Behind the fixed bearings of a ball screw, a cover has to clamp the outer rings, hold a seal and serve as the carriage's end stop. All distances are from the housing's rear face and the screw's axis.

- The rear bearing, 28 across, stands 3 out of the housing. Its outer ring is 22.6 inside, its inner ring 17.4 outside.
- Bearing widths vary within tolerance, and no grinding to fit is wanted.
- M3 threads in the housing, 7.5 deep, at ±13.5 across and ±12 in height.
- A ground step on the screw, 15 across, runs from 3 to 8.5; the 20 mm ball thread begins there. The seal is 15 x 21 x 3.
- The carriage's flat face, with a 36.3 bore about the axis, presses on the cover with up to 2,260 N when the motor stalls against it. The stop has no buffer: limit sensors must prevent a crash at speed.
- Thrust to hold: 2,260 N.
- The table passes 18 above the axis.
- 600 a year.

If the cover touched the housing, its grip would depend on the bearings' exact width. So its recess is only 2.4 mm deep over a ring that stands out 3 mm. A 0.6 mm gap remains, and the four M3 screws clamp any pair. At 1 N m each they give about 6.7 kN, three times the thrust.

The recess is 28.03 mm across and centres the cover on the bearing. Behind it a 21 mm seat holds the seal against a 1 mm lip, and the 17 mm mouth clears the screw's 15 mm step.

The outline is 35 x 32 mm and 7 mm thick, ending 0.9 mm before the ball thread and 2 mm under the table. Its corners reach 22.5 mm from the axis, past the carriage's 18.15 mm bore radius, so they are what it strikes. The screw heads are sunk 3.2 mm, out of the way.

It is milled from C45 and zinc plated.

The model, in CadQuery:

```python
"""Bearing cover. The face toward the housing lies on z = 0; the floor of its recess bears on the rear outer ring."""

import cadquery as cq

BREAK = 0.3  # lead-in on the recess, the seal's seat and the mouth
CLEAR = {3: 3.4, 4: 4.5, 5: 5.3, 6: 6.6, 8: 9}
BLOCK_X = 49
BLOCK_L = 38
BEARING_D = 28
BEARING_W = 8
SEAT_FLOOR = 25  # the bearings' shoulder, from the housing's front
LIP_SEAL_D = 21
COVER_W, COVER_H, COVER_T, COVER_R = 35, 32, 7, 3
COVER_GAP = 0.6  # the cover seats on the outer rings, not on the housing, so its screws clamp a pair of any width within tolerance
COVER_PLAY, COVER_MOUTH, COVER_LIP = 0.03, 17, 1  # it is centred on the rear bearing; the lip is its seal's shoulder
COVER_THREAD = 3
COVER_CBORE = 6
COVER_SINK = 3.2
COVER_SCREW_Y, COVER_SCREW_Z = 13.5, 12  # evenly about the bearings
COVER_SCREWS = [(i * COVER_SCREW_Y, j * COVER_SCREW_Z) for i in (-1, 1) for j in (-1, 1)]
BEARING_X = BLOCK_X + SEAT_FLOOR
LAND_X = BEARING_X + 2 * BEARING_W
COVER_X = BLOCK_X + BLOCK_L + COVER_GAP
COVER_RECESS = LAND_X - COVER_X  # takes the end of the rear bearing


def circles(part, diameter, z):
    """The round edges of that diameter in the plane z."""
    return [e for e in part.edges("%CIRCLE").vals() if abs(2 * e.radius() - diameter) < 1e-3 and abs(e.Center().z - z) < 1e-3]


cover = (
    cq.Workplane("XY")
    .rect(COVER_W, COVER_H)
    .extrude(COVER_T)
    .edges("|Z")
    .fillet(COVER_R)
    .faces("<Z")
    .workplane(origin=(0, 0, 0))
    .cboreHole(COVER_MOUTH, LIP_SEAL_D, COVER_T - COVER_LIP)
    .faces("<Z")
    .workplane(origin=(0, 0, 0))
    .hole(BEARING_D + COVER_PLAY, COVER_RECESS)
)
cover = cover.newObject(
    circles(cover, BEARING_D + COVER_PLAY, 0) + circles(cover, LIP_SEAL_D, COVER_RECESS) + circles(cover, COVER_MOUTH, COVER_T)
).chamfer(BREAK)
cover = (
    cover.faces(">Z")
    .workplane(origin=(0, 0, COVER_T))
    .pushPoints(COVER_SCREWS)
    .cboreHole(CLEAR[COVER_THREAD], COVER_CBORE, COVER_SINK)
)

result = cover
```
